Case for the drive of a three-plunger pump, 5,000 a year, splashed daily. Origin: crank axis at the middle plunger; x along it, y rearward, z up, in mm.

Bearings 62x17, up to 6.6 kN each, end at x ±66; circlip 62x2 outside the +x one. Shaft seal and 85 mm cover meet faces at ±76; M6 at radius 37, 45°.

At x 0, ±35: bushes 27x30 forward from y −42, oil seals 30x7 from −78, slingers 25 wide dripping at −91 to −102.

Manifold at y −111: M8 at (±17.5, ±14), (±55.5, ±9); retainers 32.9 wide on 30.94x4 spigots push 4.7 kN each.

Rear cover at y 43: M6 at (±58, ±33.5), O-ring 104.5x89 about z 1.

Deck at z −56: M8 at x ±44, y −55 and 24.

Filler G3/8 at y 4, z 57, gland 17.8x2.8.

Rods sweep 37 above and below the axis.

At 5,000 a year a die casting in A380 pays, and it gives ribs and walls near 4 mm without cutting. The oil room opens at the rear and widens that way, so its core draws out. Seats and joint faces carry 0.5 mm of stock for machining.

All three guide bores are cut from the manifold side, stepping down from 31 to 30 to 27 mm. The step from 30 to 27, less the bush's tapered mouth, leaves a flat 1 mm wide on which the oil seal stops.

Each retainer bears on the ring between 31 and 32.9 mm: 4.7 kN / 97 mm² = 48 MPa. The cored pockets in the nose stay outside that ring, so it is unbroken.

The bearing seats are bored to 61.99 mm for a light press. Cored pockets between ribs lighten their bosses. Below each slinger a 12 x 16 mm window lets the drips out.

CAD program (build123d, mm):

```python
"""Crankcase."""

from functools import cache
from math import cos, radians, sin, sqrt, tan
from build123d import *

HEIGHT, PITCH = 56, 35
CYLINDERS = (-PITCH, 0, PITCH)
JOINT_Y, REAR_Y, SIDE_X = -111, 43, 76
BOLTS = [(s * x, t * z) for x, z in ((PITCH / 2, 14), (55.5, 9)) for s in (-1, 1) for t in (-1, 1)]
M6 = (6, 1, 5)
M8 = (8, 1.25, 6.8)
G38 = (16.66, 1.337, 15.25)
STOCK = 0.5
LEAD = 0.5  # width of the 30 degree taper where a seal or bush enters its bore
STANDING = (Align.CENTER, Align.CENTER, Align.MIN)
CASE_W, CASE_FLOOR = 54, -44
CASE_ROWS = [(REAR_Y + STOCK, 54, 8, 41, 47, 45, 37, 47.5), (17, 54, 8, 41, 47, 46, 38.5, 49), (-9, 54, 7, 40, 46, 45.5, 35.5, 49.5), (-35, 54, 5, 37.5, 41.5, 43.5, 25, 46),
             (-58, 54.3, 5, 34, 35, 39.5, 14, 40), (-78, 57, 9, 30.5, 26.5, 34.5, 10, 34.5), (-96, 62.8, 14, 26.5, 18.5, 28.5, 7, 28.5), (JOINT_Y - STOCK, 63, 14, 23, 13, 23.3, 5, 23.3)]
ROOM_ROWS = [(REAR_Y + STOCK, 49.5, -40.5, 38, 40, 43.6), (-15, 48.8, -39.7, 36.5, 37, 42.8), (-45, 48.4, -39.3, 30.5, 26, 38.8), (-72, 48.1, -38.9, 26, 16, 31.7), (-100, 47.8, -38.5, 21, 11, 23.3)]
GUSSET_X, GUSSET = 44, [(-74, 9.5), (-34, 14)]  # the cone that runs forward from each bearing boss: y, radius
CHIN_Y, CHIN_Z, DRAIN_Y, DRAIN_SIZE = -85, -18, -97, (12, 16)
SLOT_Z, SLOT_SIZE, SLOT_DEPTH = 19, (14, 3.5), 7.5
NOSE_CORES = [(s * x, z, d, depth) for s in (-1, 1) for x, z, d, depth in ((54.8, 0, 5.5, 25), (54.5, 9, 4.5, 25), (54.5, -9, 4.5, 25), (48, 16.2, 5, 8), (47.5, CHIN_Z + 0.5, 8, 25))]
BOSS_D, BOSS_HOLE_R = 85, 37
BOSS_HOLES = [(BOSS_HOLE_R * cos(radians(a)), BOSS_HOLE_R * sin(radians(a))) for a in (45, 135, 225, 315)]
POCKETS = [[(34, -8), (40.8, -9), (40.8, 9), (34, 8)], [(34, 11), (40.8, 12), (40.8, 29.5), (34, 15.5)], [(34, 19), (40.8, 33), (40.8, 37), (34, 37)]]  # corners: radius, angle
POCKET_DEPTHS = (21, 21, 20)
RIM_W, RIM_TOP, RIM_BOTTOM, RIM_T, LUG_R, LUG_L, RIM_DRAFT = 56, 49, -47, 4, 6.5, 17, 2
REAR_SCREWS = [(x, z) for x in (-58, 58) for z in (-33.5, 33.5)]
LUG_CORES = [(s * 57.5, t * 26.2, 5, 8) for s in (-1, 1) for t in (-1, 1)]
FEET, FOOT_D = [(x, y) for x in (-44, 44) for y in (-55, 24)], 15
FILLER_Y, FILLER_Z, FILLER_BOSS_D = 4, 57, 26
BEARING_X = 49
BEARING_W = 17
BEARING_SEAT = 61.99
CLIP_D, CLIP_W = 65, 2.15  # DIN 472 groove
TUBE_Y = -40.5
BUSH_Y = -42
BUSH_D = 27
NOSE_BORE = 31
OIL_SEAL_Y = -78
OIL_SEAL_D = 30
OIL_SEAL_L = 7
GUIDE_BORES = [(NOSE_BORE, OIL_SEAL_Y - OIL_SEAL_L - 1 - JOINT_Y), (OIL_SEAL_D, OIL_SEAL_Y - JOINT_Y), (BUSH_D, BUSH_Y - JOINT_Y), (BUSH_D - 2, TUBE_Y + 1 - JOINT_Y)]
GUIDE_MOUTHS = [(OIL_SEAL_D, GUIDE_BORES[0][1]), (BUSH_D, GUIDE_BORES[1][1])]
BOSS_TAP, LUG_TAP, FOOT_TAP, FILLER_TAP = (14, 21), (12.5, 14.5), (10, 12), (18, 18)
BOLT_TAPS = [(BOLTS[:4], (14.5, 25)), (BOLTS[4:], (14.5, 16.5))]
GLAND_L = 2.8
GLAND_GAP = 1.6
FILLER_NECK = 14.6
FILLER_GLAND = FILLER_NECK + 2 * GLAND_GAP


def profile(*points, radius=0, at=(), plane=Plane.XZ):
    """A half section through (radius, height) points; those listed in at are rounded."""
    with BuildSketch(plane) as sketch:
        with BuildLine():
            Polyline(*points, close=True)
        make_face()
        if at:
            fillet([sketch.vertices().sort_by_distance(points[i])[0] for i in at], radius)
    return sketch.sketch


def turned(*points, axis=Axis.Z, **rounding):
    return Solid.revolve(profile(*points, **rounding).face(), 360, axis)


def facing(direction, x=0, y=0, z=0):
    """A place whose own z points along an axis of the pump."""
    return Location((x, y, z), {"+X": (0, 90, 0), "-X": (0, -90, 0), "+Y": (-90, 0, 0), "-Y": (90, 0, 0), "+Z": (0, 0, 0), "-Z": (180, 0, 0)}[direction])


def bore(*steps, point=0, corner=0):
    """A stepped hole down from z = 0: (diameter, depth) pairs, and the height of the drill's point or the radius round its floor."""
    tops = [-2, *(depth for _, depth in steps)]
    wall = [p for (d, depth), top in zip(steps, tops) if depth > top for p in ((d / 2, -top), (d / 2, -depth))]
    return turned((0, 2), *wall, (0, -tops[-1] - point), radius=corner, at=[len(wall)] if corner else ())


def tapped(thread, depths, *mouth):
    return bore(*mouth, (thread[0], depths[0]), (thread[2], depths[1]), point=0.18 * thread[2] * (thread[0] < 10))


def lead_in(d, depth=0):
    return turned((0, -depth), (d / 2 + LEAD, -depth), (d / 2 - LEAD, -depth - 2 * LEAD * sqrt(3)), (0, -depth - 2 * LEAD * sqrt(3)))


def core_pin(d, depth):
    """A tapered hole as cast, down from a face that has stock on it."""
    return turned((0, STOCK), (d / 2, STOCK), (d / 2 - depth / 50, -depth), (0, -depth))


def cut(tool, places):
    with Locations(*places):
        add(tool, mode=Mode.SUBTRACT)


def hull(y, half):
    """A section of the crankcase at y from the (x, z, blend) corners of its right half."""
    corners = half + [(-x, z, r) for x, z, r in half[::-1] if x]
    spots = [Vector(x, y, z) for x, z, _ in corners]
    blends = []
    for i, (spot, (_, _, r)) in enumerate(zip(spots, corners)):
        a, b = ((v - spot) * min(0.45, r / (v - spot).length) + spot for v in (spots[i - 1], spots[(i + 1) % len(spots)]))
        blends.append(Edge.make_bezier(a, spot, b))
    return Wire([e for a, b in zip(blends, blends[1:] + blends[:1]) for e in (a, Edge.make_line(a @ 1, b @ 0))])


@cache
def rim_outline():
    """The flange between crankcase and rear cover, with the lugs for its screws."""
    x, z = REAR_SCREWS[-1]
    half = [(RIM_W - 1, RIM_BOTTOM), (RIM_W - 0.5, -z - LUG_R), (x + LUG_R, -z - LUG_R), (x + LUG_R + 1, 0), (x + LUG_R, z + LUG_R), (RIM_W - 0.5, z + LUG_R), (RIM_W - 1.5, RIM_TOP)]
    with BuildSketch() as sketch:
        Polygon(*half, *[(-u, v) for u, v in half[::-1]], align=None)
        fillet([v for v in sketch.vertices() if abs(v.X) > x and v.Y], LUG_R - 1)
        fillet(sketch.vertices().group_by(Axis.Y)[-1], 10)
        fillet(sketch.vertices().group_by(Axis.Y)[0], 7)
    return sketch.sketch


def rear_flange():
    """The rim and its lugs, whose front faces are drafted from the parting at the crank's level."""
    lug, lean = REAR_SCREWS[-1][1] + LUG_R, tan(radians(RIM_DRAFT))
    rim_y, lug_y, rear = REAR_Y - RIM_T, REAR_Y - LUG_L, REAR_Y + STOCK
    half = [(lug_y, lug), (rim_y - (RIM_TOP - lug) * lean, lug), (rim_y + lean, RIM_TOP + 1), (rear, RIM_TOP + 1)]
    with BuildPart() as flange:
        extrude(Plane.XZ.offset(-rear) * rim_outline(), 2 * LUG_L, dir=(0, -1, 0))
        extrude(profile((lug_y - lug * lean, 0), *half, *[(y, -z) for y, z in half[::-1]], plane=Plane.YZ), SIDE_X, both=True, mode=Mode.INTERSECT)
    return flange.part


@cache
def case_outside():
    """The crankcase's outer form as cast, with stock on the faces that are milled."""
    sections = [hull(y, [(CASE_W - 1.5, CASE_FLOOR, 7), (CASE_W - 0.8, -h - 4.5, 3), (w - 0.4, -h, 4), (w, 0, 1), (w - 0.4, h, 4), (CASE_W - 0.7, h + 4.5, 3), (CASE_W - 1.5, zs - 1, 9),
                         (w2 + 2, zs, 0.9), (w2, z2 - w2 / 40, 0.9), (w1 + 2, z2 - w1 / 60, 0.7), (w1, z1 - w1 / 40, 0.7), (0, z1, 20)]) for y, w, h, zs, w2, z2, w1, z1 in CASE_ROWS]
    r, end = BOSS_D / 2, SIDE_X + STOCK
    with BuildPart() as case:
        add(Solid.make_loft(sections))
        extrude(profile((CHIN_Y + 1, -HEIGHT), (CHIN_Y, CHIN_Z), (JOINT_Y - 1, CHIN_Z + 0.5), (JOINT_Y - 1, -HEIGHT), radius=3, at=[1], plane=Plane.YZ), 70, both=True, mode=Mode.SUBTRACT)
        for x, z in BOLTS[0:4:2]:
            revolve(profile((JOINT_Y - STOCK, z), (JOINT_Y - STOCK, z - 7), (CHIN_Y + 2, z - 7.6), (CHIN_Y + 2, z), plane=Plane.YZ.offset(x)), Axis((x, 0, z), (0, 1, 0)))
        for side in ("+X", "-X"):
            add(facing(side) * turned((0, 63), (r, 63), (r, end), (0, end), radius=1.5, at=[2]))
            root = [facing(side) * Pos(0, -blend / 2, x) * Rot(0, 0, 90) * Wire.make_ellipse(r + blend / 2, r) for x, blend in ((63, 0), (59, 0.7), (55.5, 2.7), (53, 6), (44, 6))]
            add([Solid.make_loft(root[:4]), Solid.make_loft(root[3:])])
        (tip, small), (root, large) = GUSSET
        with Locations(*[facing("-Y", x, root) for x in (-GUSSET_X, GUSSET_X)]):
            Cone(large, small, root - tip, rotation=(0, 0, 90), align=STANDING)
        add(rear_flange())
        with Locations(*[(x, y, -HEIGHT - STOCK) for x, y in FEET]):
            Cone(FOOT_D / 2, FOOT_D / 2 + 0.8, 18, align=STANDING)
        with Locations((0, FILLER_Y, 0)):
            r, top = FILLER_BOSS_D / 2, FILLER_Z + STOCK
            add(turned((0, 44), (r + 7, 44), (r + 7, 47), (r + 0.4, 50), (r, top), (0, top), radius=4, at=[3]))
    return case.part


@cache
def case_room():
    """The oil room; it widens to the rear, round the three guide tubes."""
    with BuildPart() as room:
        add(Solid.make_loft([hull(y, [(w, floor, 6), (w, eaves, 6), (roof, ridge - 0.6, 6), (0, ridge, 10)]) for y, w, floor, eaves, roof, ridge in ROOM_ROWS], ruled=True))
        d, wall = BUSH_D + 6.4, CHIN_Y + 4
        with BuildSketch(Plane.XZ.offset(-TUBE_Y)):
            with Locations(*[(x, 0) for x in CYLINDERS]):
                Circle(d / 2)
            Rectangle(2 * PITCH, d / 2)
            with Locations((-PITCH - 15, 0), (PITCH + 15, 0)):
                Rectangle(30, d - 9)
        extrude(amount=TUBE_Y - wall + 1, taper=-1, mode=Mode.SUBTRACT)
        with BuildSketch(Plane.XZ.offset(-wall)):
            SlotCenterToCenter(2 * PITCH, NOSE_BORE + 5)
            Rectangle(130, d - 7)
            Rectangle(130, 50, align=(Align.CENTER, Align.MAX))
            with Locations(*BOLTS[1:4:2]):
                Circle(6.5)
        extrude(amount=20, taper=-1.5, mode=Mode.SUBTRACT)
    return room.part


@cache
def boss_pockets():
    """The cored pockets between the ribs on a bearing boss, down from z = 0."""
    with BuildPart() as pockets:
        for n, side in ((0, 1), (1, 1), (1, -1), (2, 1), (2, -1)):
            corners = [(r * cos(radians(a)), side * r * sin(radians(a))) for r, a in POCKETS[n]]
            mouth = profile(*corners, radius=1, at=range(len(corners)), plane=Plane.XY.offset(STOCK)).face()
            with PolarLocations(0, 4):
                add(Solid.extrude_taper(mouth if mouth.normal_at().Z < 0 else -mouth, (0, 0, -POCKET_DEPTHS[n]), 1.2))
    return pockets.part


@cache
def nose_pockets():
    """They keep the walls even, and stay outside the rings on which the seal retainers bear."""
    plane = Plane((0, JOINT_Y - STOCK, 0), (1, 0, 0), (0, 1, 0))
    slots = [Solid.extrude_taper(Pos(x, 0, SLOT_Z) * Face.make_rect(*SLOT_SIZE, plane), (0, SLOT_DEPTH, 0), 2) for x in CYLINDERS]
    return slots + [facing("-Y", x, JOINT_Y, z) * core_pin(d, depth) for x, z, d, depth in NOSE_CORES]


def drains():
    """Windows below the slingers let drips out."""
    return [Solid.extrude_taper(Pos(x, DRAIN_Y, CHIN_Z - 1) * Face.make_rect(*DRAIN_SIZE), (0, 0, 8), 3) for x in CYLINDERS]


def lug_pockets():
    return [facing("+Y", x, REAR_Y, z) * core_pin(d, depth) for x, z, d, depth in LUG_CORES]


with BuildPart() as case:
    add(case_outside())
    add(case_room(), mode=Mode.SUBTRACT)
    sides = [facing("+X", SIDE_X), facing("-X", -SIDE_X)]
    cut(boss_pockets(), sides)
    add(nose_pockets() + drains() + lug_pockets(), mode=Mode.SUBTRACT)
    with Locations((-SIDE_X, JOINT_Y, -HEIGHT)):
        Box(2 * SIDE_X, REAR_Y - JOINT_Y, HEIGHT + FILLER_Z, align=Align.MIN, mode=Mode.INTERSECT)
    cut(bore((BEARING_SEAT, SIDE_X - 40)) + lead_in(BEARING_SEAT), sides)
    cut(Solid.make_cylinder(CLIP_D / 2, CLIP_W), [facing("+X", BEARING_X + BEARING_W)])
    cut(tapped(M6, BOSS_TAP), [side * Pos(u, v) for side in sides for u, v in BOSS_HOLES])
    cut(tapped(M6, LUG_TAP), [facing("+Y", x, REAR_Y, z) for x, z in REAR_SCREWS])
    cut(bore(*GUIDE_BORES) + [lead_in(*mouth) for mouth in GUIDE_MOUTHS], [facing("-Y", x, JOINT_Y) for x in CYLINDERS])
    for holes, depths in BOLT_TAPS:
        cut(tapped(M8, depths), [facing("-Y", x, JOINT_Y, z) for x, z in holes])
    cut(tapped(M8, FOOT_TAP), [facing("-Z", x, y, -HEIGHT) for x, y in FEET])
    cut(tapped(G38, FILLER_TAP, (FILLER_GLAND, GLAND_L)) + lead_in(FILLER_GLAND), [Pos(0, FILLER_Y, FILLER_Z)])

result = case.part
```
